In a slab lifter that tilts under power, this part is the bearing between a 19.95 mm steel pin and a reamed 24 mm steel housing, which is 10 mm deep at its shortest. It also keeps the housing's face off the neighbouring steel plate 3.5 mm away, and carries up to 2.5 kN radially while turning slowly through at most 104°, among water and stone dust. We need 900 a year.

The load is modest and the motion slow, but dust and water get in, so I want a solid bearing metal that survives poor greasing. Phosphor bronze does. Over 11.2 mm of plain bore, 2.5 kN gives 2,500 / (20 × 11.2) = 11 MPa.

The body is 10 mm long to suit the shortest housing, and 24.07 mm in diameter for a press fit. Pressing closes the bore, so I turn it to 20.06 mm to end near 20. A 30 mm rim, 2 mm thick, takes the side thrust and leaves 1.5 mm to the next plate for welding scatter. The leading end tapers by 0.4 mm over 1 mm so that it starts straight.

Outside and bore are turned in one chucking, which keeps the 2 mm wall even. Then the rim is faced.

The model, in CadQuery:

```python
"""Bush."""

import cadquery as cq

PIN_D = 20
BUSH_D, BUSH_TIGHT, BUSH_L, BUSH_RIM_D, BUSH_RIM = 24, 0.07, 12, 30, 2
BUSH_BORE = PIN_D + 0.06  # it closes to 20 as the bush is pressed in


def section(points):
    """Half a section (radius, z), to revolve about Z."""
    return cq.Workplane("XZ").polyline(points).close()


r, outside, end = BUSH_BORE / 2, (BUSH_D + BUSH_TIGHT) / 2, BUSH_L - BUSH_RIM
bush = section([(r + 0.4, -BUSH_RIM), (BUSH_RIM_D / 2, -BUSH_RIM), (BUSH_RIM_D / 2, 0), (outside, 0), (outside, end - 1), (outside - 0.4, end),
                (r + 0.4, end), (r, end - 0.4), (r, 0.4 - BUSH_RIM)]).revolve(360, (0, 0), (0, 1))

result = bush
```
